In the gear case of a radio-controlled rover, this pinion passes torque from a first reduction wheel to a second one. It is pressed into the first wheel, which is acetal, 5 wide and bored 6.5, and turns with it on a fixed 3 mm steel pin at up to 2,700 rpm; beside that wheel it drives 51 teeth of module 0.5 and 20 degrees, 5 wide, at a centre distance of 17 mm, and the two wheels' facing sides are 0.7 apart. A stalled motor puts 0.096 N m through it, and a single one is needed each year.

The centre distance leaves 17 teeth, the fewest that a 20 degree hob cuts without undercutting. At stall they carry 0.096 / 0.00425 = 23 N.

The part is also its own bearing on the steel pin, so I choose brass, which runs well on steel and cuts cleanly. The bore is 3.03 mm, for a slip fit, and runs the full 11 mm.

The hub is 5 mm long, like the wheel it enters, and 6.58 mm across, which gives 0.08 of interference. That is below the teeth's root circle of 7.25 mm, so the hob runs out freely over the hub, and the ends of the teeth form a shoulder for the wheel. The teeth are 6 mm wide; after the 0.7 mm gap they still cover the whole 5 mm of the mating wheel. Blank and bore are turned first, and the teeth are hobbed true to the bore.

CAD program (CadQuery, mm):

```python
"""First pinion."""

from math import acos, cos, degrees, pi, radians, sin, tan
import cadquery as cq

BACKLASH = 0.05  # off each tooth
GEAR_LEAD = 0.3  # chamfer at each mouth of a bore

module, teeth, shift = 0.5, 17, 0
width, hole, hub, hub_length = 6, 3.03, 6.58, 5


def polar(length, angle):
    return length * cos(radians(angle)), length * sin(radians(angle))


def tooth_flanks(module, teeth, shift, backlash):
    """The radius and half angle of the root, and of three points up the involute, of a 20 degree tooth."""
    pressure, pitch = radians(20), module * teeth / 2
    base, tip = pitch * cos(pressure), pitch + module * (1 + shift)
    root, involute = tip - 2.25 * module, lambda a: tan(a) - a
    thick = module * (pi / 2 + 2 * shift * tan(pressure)) - backlash
    half = lambda r: degrees(thick / (2 * pitch) + involute(pressure) - involute(acos(min(base / r, 1))))
    low = max(base, root)
    return [(r, half(r)) for r in (root, low, (low + tip) / 2, tip)]


def gear_outline():
    flank = tooth_flanks(module, teeth, shift, BACKLASH)
    step = 360 / teeth
    root, root_half = flank[0]
    outline = cq.Workplane("XY").moveTo(*polar(root, -root_half))
    for k in range(teeth):
        right = [polar(r, k * step - half) for r, half in flank]
        left = [polar(r, k * step + half) for r, half in flank]
        outline = (
            outline.lineTo(*right[1])
            .threePointArc(right[2], right[3])
            .lineTo(*left[3])
            .threePointArc(left[2], left[1])
            .lineTo(*left[0])
            .lineTo(*polar(root, (k + 1) * step - root_half))
        )
    return outline.close()


# The teeth stand on z = 0, and a hub lies below.
result = (
    gear_outline()
    .extrude(width)
    .union(cq.Workplane("XY").circle(hub / 2).extrude(-hub_length))
    .cut(cq.Workplane("XY", origin=(0, 0, -hub_length)).circle(hole / 2).extrude(width + hub_length))
    .faces("<Z")
    .edges()
    .chamfer(GEAR_LEAD)
    .faces(">Z")
    .edges(cq.selectors.NearestToPointSelector((0, 0, width)))
    .chamfer(GEAR_LEAD)
)
```
